Job: close the rear ends of two 22 mm air cylinders, hold their shock absorbers, and swap the air between the two sides. It belongs to a pneumatic swivel head running at up to 8 bar.

Positions are x from the housing's front face and z from the swivel axis. Bores: x 17.5, z ±17. Absorbers: M10 × 1 cartridges at x 17.5, z ±18, braking with about 800 N on average. Air arrives from the housing at x 31, z ±6.5, and each stream must reach the bore on the opposite side. The pistons travel up to 1.1 mm past the joint; the cover must stop them before 1.5 mm, where the absorbers bottom. Fixings in the housing: M4 threads at x 4.5 and 31, z ±27.5, and 3 mm dowels at x 5, z ±6. The housing's end is 35.5 × 64 mm. Yearly need: 300.

Two air streams have to cross inside one plate without meeting. I drill them at 45° from the long side at x 35.5, parallel to the joint face, at levels 4.2 mm apart. With 2.5 mm drillings, 1.7 mm of metal stays between them. Each starts on a small spot face, so the drill doesn't wander, and an M3 plug closes it. Short drillings from the joint face connect both ends.

The chamber floors are 1.4 mm deep. That clears the piston at full trim and still catches it 0.1 mm before the absorber bottoms. O-ring steps surround the chambers and the air inlets.

The middle is 11.5 mm thick, for the crossing levels and a full M10 × 1 thread. The ends drop to 8.5 mm, and the corners to 4.5 mm under the M4 heads. It is milled from 6061-T6 flat bar and hard anodised, with the slanted passages spot-faced on an angle plate.

CAD program (build123d, mm):

```python
"""Rear cover. x and z are as in the brief; y runs along the bores from the swivel axis, and the joint face lies at y = 45.5."""

import math
from typing import NamedTuple
from build123d import *

ROOT2 = math.sqrt(2)
PY = (0, 1, 0)
NY = (0, -1, 0)
BOTH = (1, -1)
UNDER_BASE = (Align.CENTER, Align.CENTER, Align.MAX)
WIDTH = 64
HALF = WIDTH / 2
PITCHES = {3: 0.5, 4: 0.7, 5: 0.8, 6: 1, 8: 1, 10: 1}  # M8 and M10 are fine threads
HOUSING_T = 35.5
HOUSING_END = 45.5
BEVEL = 3
BORE_D = 22
BORE_X, BORE_Z = 17.5, 17
CORNER_XS, CORNER_Z = (4.5, 31), 27.5  # rear cover's screws
REAR_DOWEL_X, REAR_DOWEL_Z = 5, 6
AIR_X = 31
RUN_Z = 6.5
PASSAGE_D = 2.5
CROSS_YS, CROSS_L, CROSS_MOUTH = (49.2, 53.4), 15.5, 3.8  # the two passages cross at two levels in the rear cover
RING_SEAT = 0.75  # depth for an O-ring of 1 mm cord
BORE_RING = (23, 1)
FACE_RING = (3, 1)
CHAMBER_DEPTH = 1.4  # its floor stops the piston before the absorber bottoms, if an adjuster is turned out too far
REAR_FACE = 54
RELIEF_Y, RELIEF_XS, RELIEF_Z, RELIEF_R = 50, (8.5, 27), 23, 3.5
PAD_FACE, PAD_Z = 57, 26.5  # seat of the absorbers
PISTON_POCKET_Z = 1
ABSORBER_THREAD = 10
ABSORBER_Z = BORE_Z + PISTON_POCKET_Z


class Holes(NamedTuple):
    """A pattern of like holes. Depths are measured from the face, to the end of the full diameter."""

    name: str
    at: list
    into: tuple
    d: float
    depth: float
    thread: float = 0
    thread_depth: float = 0
    seat: tuple = ()  # flat counterbore: diameter, depth
    lead: float = 0.25  # chamfer at the mouth
    reamed: bool = False
    point: float = 140  # the drill's point; 180 leaves a flat floor
    clear: float = 0  # the counterbore goes on so far outside a slanted face


def tapped(name, at, into, size, thread_depth, depth=None, **more):
    pitch = PITCHES[size]
    return Holes(name, at, into, round(size - pitch, 2), depth or thread_depth + 2 * pitch, size, thread_depth, **more)


def ring_seat(ring):
    return (ring[0] + 2 * ring[1], RING_SEAT)


def cut_holes(patterns):
    """Cuts the patterns out of the part that is being built."""
    for h in patterns:
        steps = [(d / 2, depth) for d, depth in (h.seat or (0, 0), (h.thread, h.thread_depth), (h.d, h.depth)) if d]
        steps = [s for k, s in enumerate(steps) if k == 0 or s[1] > steps[k - 1][1]]
        outline, top = [(0, -h.clear), (steps[0][0] + h.lead, -h.clear)], h.lead or None
        for r, depth in steps:
            outline += [(r, top)] * (top is not None) + [(r, depth)] * (depth > (top or 0))
            top = depth
        outline.append((0, max(top, h.lead) + (h.d / 2 / math.tan(math.radians(h.point / 2)) if h.point < 180 else 0)))
        with BuildPart(mode=Mode.PRIVATE) as tool:
            with BuildSketch(Plane.XZ):
                Polygon(*outline, align=None)
            revolve(axis=Axis.Z)
        with Locations(*[Plane(p, z_dir=h.into) for p in h.at]):
            add(tool.part, mode=Mode.SUBTRACT)


def across(y):
    """The X-Z plane at y; its normal points to -Y."""
    return Plane.XZ.offset(-y)


SECTION = [(0, HALF - BEVEL), (0, BEVEL - HALF), (BEVEL, -HALF), (HOUSING_T - BEVEL, -HALF), (HOUSING_T, BEVEL - HALF),
           (HOUSING_T, HALF - BEVEL), (HOUSING_T - BEVEL, HALF), (BEVEL, HALF)]


def pair(x, y, z):
    return [(x, y, s * z) for s in BOTH]


def corner_screws(y):
    return [p for x in CORNER_XS for p in pair(x, y, CORNER_Z)]


def chambers(y, into):
    return Holes("chambers with O-ring seats", pair(BORE_X, y, BORE_Z), into, BORE_D, CHAMBER_DEPTH, seat=ring_seat(BORE_RING), lead=0, point=180)


def crossing(side):
    """Mouth and direction of the slanted passage that takes one side's air to the other side's bore."""
    out = CROSS_MOUTH / ROOT2
    return (AIR_X + out, CROSS_YS[side < 0], side * (RUN_Z + out)), (-1 / ROOT2, 0, -side / ROOT2)


REAR_COVER_CHAMBERS = chambers(HOUSING_END, PY)
REAR_COVER_HOLES = [
    Holes("cover screws", corner_screws(RELIEF_Y), NY, 4.5, RELIEF_Y - HOUSING_END, lead=0),
    tapped("absorber threads", pair(BORE_X, PAD_FACE, ABSORBER_Z), NY, ABSORBER_THREAD, PAD_FACE - HOUSING_END, PAD_FACE - HOUSING_END),
    Holes("dowel holes", pair(REAR_DOWEL_X, HOUSING_END, REAR_DOWEL_Z), PY, 3.05, 4.5, reamed=True),
    *[Holes("air inlet", [(AIR_X, HOUSING_END, s * RUN_Z)], PY, PASSAGE_D, y - HOUSING_END, seat=ring_seat(FACE_RING), lead=0) for s, y in zip(BOTH, CROSS_YS)],
    *[Holes("chamber feed", [(AIR_X - CROSS_L, HOUSING_END, s * (RUN_Z - CROSS_L))], PY, PASSAGE_D, y - HOUSING_END, lead=0) for s, y in zip(BOTH, CROSS_YS)],
]
REAR_COVER_CROSSINGS = [tapped("crossing", [crossing(s)[0]], crossing(s)[1], 3, 4, CROSS_MOUTH + CROSS_L * ROOT2 + 1, lead=0, point=118) for s in BOTH]
CROSSING_SPOT_D = 5

with BuildPart() as cover:
    with BuildSketch(across(HOUSING_END)):
        Polygon(*SECTION, align=None)
    extrude(amount=HOUSING_END - PAD_FACE)
    with BuildSketch(across(REAR_FACE)):  # ledges beside the absorbers' pad
        with Locations(*[(HOUSING_T / 2, s * HALF) for s in BOTH]):
            Rectangle(2 * HOUSING_T, 2 * (HALF - PAD_Z))
    extrude(amount=REAR_FACE - PAD_FACE, mode=Mode.SUBTRACT)
    with BuildSketch(across(RELIEF_Y)):  # reliefs for the screw heads
        with Locations(*[(x, s * HALF) for x in (0, HOUSING_T) for s in BOTH]):
            RectangleRounded(2 * RELIEF_XS[0], 2 * (HALF - RELIEF_Z), RELIEF_R)
    extrude(amount=RELIEF_Y - PAD_FACE, mode=Mode.SUBTRACT)
    with Locations(*[Plane(h.at[0], z_dir=h.into) for h in REAR_COVER_CROSSINGS]):  # spot faces
        Cylinder(CROSSING_SPOT_D / 2, 2 * CROSSING_SPOT_D, align=UNDER_BASE, mode=Mode.SUBTRACT)
    cut_holes([REAR_COVER_CHAMBERS] + REAR_COVER_HOLES + REAR_COVER_CROSSINGS)

result = cover.part
```
